This part holds the motor of a robot joint and closes its greased gear room. Heights run from its front face.

- Gear ring in front: 56 mm pilot 4 mm high, then a 1 mm O-ring. Twelve M3 screws reach 5.5 mm in at radius 31, from 15°; two 2 mm pins reach 3 mm in, at 7.5° and 187.5°.
- Front bearing: 27 × 4 mm from 6.6 mm, with a 28.5 × 0.8 mm front flange. A 38 mm plate clamps it with six M1.6 at radius 16.5, from 0°.
- Stator: 60 × 18 mm from 11.8 mm. End turns stand 3 mm out at radii 20.8 to 27.4. A 2 mm key sits at radius 30.6, 100°.
- Rotor, turning: shaft collar 29.4 mm across from 11 mm, magnets 38 mm across from 11.7 mm.
- Rear bearing carrier: 67 mm brim at 30 mm, six M1.6 at radius 31.6, from 5°.
- Cap: 67 mm spigot, joint at 37 mm, six radial M2 at 33.7 mm, from 35°.
- Outside 70 mm. Motor torque 2.7 N m, plus its heat.
- 2,000 a year.

Stator heat must leave through this wall, so it is 6061-T6, 5 mm thick beside the stator. It is turned from bar on both ends, drilled, tapped and anodised. A casting would still need all these seats machined, which 2,000 a year doesn't repay.

The stator is bonded in with 0.04 mm on the diameter and stops on a 1 mm shoulder. A ring channel 3.2 mm deep takes the front end turns, which saves length and leaves a 2.6 mm web towards the gear.

The bearing flange lies in a recess 0.7 mm deep. It stands 0.1 mm proud, so the plate clamps the bearing and not the housing. The plate's threaded holes are blind, which keeps grease out of the motor.

At the rear a 67 mm rebate takes both carrier and cap, with a 1.5 mm wall round them. The cap screws are countersunk to keep the outside flush.

CAD program (CadQuery, mm):

```python
"""Housing. Its front face lies at z = 23.2; the brief's heights count from there."""

import cadquery as cq
import math

BODY_D = 70
HOUSING_Z = 23.2
CAP_Z = 60.2
CAP_SCREW_N, CAP_SCREW_A, CAP_SCREW_Z, CAP_SINK_D = 6, 35, 56.9, 4.5
SEAM, LEAD = 0.15, 0.3  # edge breaks at seams, lead-ins at fits
BOND = 0.04
DOWEL_PLAY = 0.05
THREADS = {1.6: (0.35, 1.25, 1.8), 2: (0.4, 1.6, 2.2), 3: (0.5, 2.5, 3.4), 4: (0.7, 3.3, 4.5)}
STACK_N = 12
STACK_R = 31
STACK_A = 15
STACK_THREAD, STACK_DEPTH = 6.5, 8
PIN_N = 2
PIN_A = 7.5
PIN_D = 2
PIN_DEPTH = 4
PILOT_D = 56
GLAND_H = 0.8
UPPER_GLAND_Z = 27.2
FRONT_BEARING, FRONT_Z = (20, 27, 4), 29.8  # F6704
FRONT_FLANGE, NIP = (28.5, 0.8), 0.1  # its flange stands proud of the housing, so the retainer clamps it
COLLAR_D = 29.4
RETAINER_D = 38
RETAINER_N = 6
RETAINER_R = 16.5
RETAINER_THREAD = 3
RETAINER_DEPTH = 3.6
STATOR_D = 60
STATOR_Z = 35
KEY_D, KEY_L, KEY_R, KEY_A = 2, 6, 30.6, 100  # one dowel clocks stator and carrier, so the stator's terminal pins rise through the carrier's slots
GEAR_ROOM_D, WEB_Z, WEB_TOP, ROOM = 51.6, 28.7, 34.5, 0.3
CHANNEL_R, CHANNEL_Z, STATOR_SHOULDER_R = (20, 28.8), 31.3, 29
REBATE_D, LEDGE_Z = 67, 53.2
CARRIER_N = 6
CARRIER_R = 31.6
CARRIER_A = 5
CARRIER_THREAD = 4.2
CARRIER_DEPTH = 5.2
BRIM_T = 1.2


def spaced(count, first=0):
    return [first + 360 * k / count for k in range(count)]


def half_section(*corners):
    """A turned outline through (radius, height) or (radius, height, chamfer)."""
    points = []
    for before, corner, after in zip(corners[-1:] + corners[:-1], corners, corners[1:] + corners[:1]):
        here = corner[:2]
        for other in (before[:2], after[:2]) if len(corner) > 2 else ():
            share = corner[2] / math.dist(here, other)
            points.append(tuple(p + (q - p) * share for p, q in zip(here, other)))
        if len(corner) == 2:
            points.append(here)
    return cq.Workplane("XZ").polyline(points).close()


def holes(diameter, depth, r, z, count, first=0):
    """Blind holes on a bolt circle, to subtract; they run up from z, or down if depth is negative."""
    return (
        cq.Workplane("XY", origin=(0, 0, z))
        .polarArray(r, first, 360, count)
        .circle(diameter / 2)
        .extrude(depth)
    )


def tapped(size, thread, depth, r, z, count, first=0):
    """Blind tapped holes on a bolt circle, to subtract."""
    core = THREADS[size][1]
    return holes(size, thread, r, z, count, first).union(holes(core, depth, r, z, count, first))


def countersunk(size, sink, depth):
    """A radial clearance hole with a 90 degree sink, to subtract from the curved wall."""
    hole = THREADS[size][2] / 2
    return (
        cq.Workplane("XY", origin=(BODY_D / 2, 0, CAP_SCREW_Z))
        .polyline([(0.5, 0), (0.5, sink / 2 + 0.5), (hole - sink / 2, hole), (-depth, hole), (-depth, 0)])
        .close()
        .revolve(360, (0, 0, 0), (1, 0, 0))
    )


KEY_Z = LEDGE_Z + BRIM_T - KEY_L
RETAINER_FACE = FRONT_Z + NIP
FRONT_TOP = FRONT_Z + FRONT_BEARING[2]


def housing_section():
    seat, stator = FRONT_BEARING[1] / 2, (STATOR_D + BOND) / 2
    gland, collar, retainer = UPPER_GLAND_Z + GLAND_H, COLLAR_D / 2 + ROOM, RETAINER_D / 2 + ROOM
    flange, ledge = (FRONT_FLANGE[0] + ROOM) / 2, FRONT_Z + FRONT_FLANGE[1]
    return half_section(
        (PILOT_D / 2, HOUSING_Z, LEAD), (BODY_D / 2, HOUSING_Z, SEAM), (BODY_D / 2, CAP_Z, SEAM), (REBATE_D / 2, CAP_Z, LEAD), (REBATE_D / 2, LEDGE_Z),
        (stator, LEDGE_Z, LEAD), (stator, STATOR_Z), (STATOR_SHOULDER_R, STATOR_Z), (STATOR_SHOULDER_R, WEB_TOP), (collar, WEB_TOP), (collar, FRONT_TOP),
        (seat, FRONT_TOP), (seat, ledge, SEAM), (flange, ledge), (flange, RETAINER_FACE, LEAD), (retainer, RETAINER_FACE), (retainer, WEB_Z),
        (GEAR_ROOM_D / 2, WEB_Z), (GEAR_ROOM_D / 2, gland), (PILOT_D / 2, gland))


# room for the end turns
channel = (
    cq.Workplane("XY", origin=(0, 0, CHANNEL_Z))
    .circle(CHANNEL_R[1])
    .circle(CHANNEL_R[0])
    .extrude(WEB_TOP - CHANNEL_Z)
)

part = (
    housing_section()
    .revolve(360, (0, 0, 0), (0, 1, 0))
    .cut(channel)
    .cut(tapped(3, STACK_THREAD, STACK_DEPTH, STACK_R, HOUSING_Z, STACK_N, STACK_A))
    .cut(holes(PIN_D + DOWEL_PLAY, PIN_DEPTH, STACK_R, HOUSING_Z, PIN_N, PIN_A))
    .cut(holes(KEY_D + BOND, KEY_Z - LEDGE_Z, KEY_R, LEDGE_Z, 1, KEY_A))
    .cut(tapped(1.6, RETAINER_THREAD, RETAINER_DEPTH, RETAINER_R, RETAINER_FACE, RETAINER_N))
    .cut(tapped(1.6, -CARRIER_THREAD, -CARRIER_DEPTH, CARRIER_R, LEDGE_Z, CARRIER_N, CARRIER_A))
)

cap_screw = countersunk(2, CAP_SINK_D, 3)
for angle in spaced(CAP_SCREW_N, CAP_SCREW_A):
    part = part.cut(cap_screw.rotate((0, 0, 0), (0, 0, 1), angle))

result = part
```
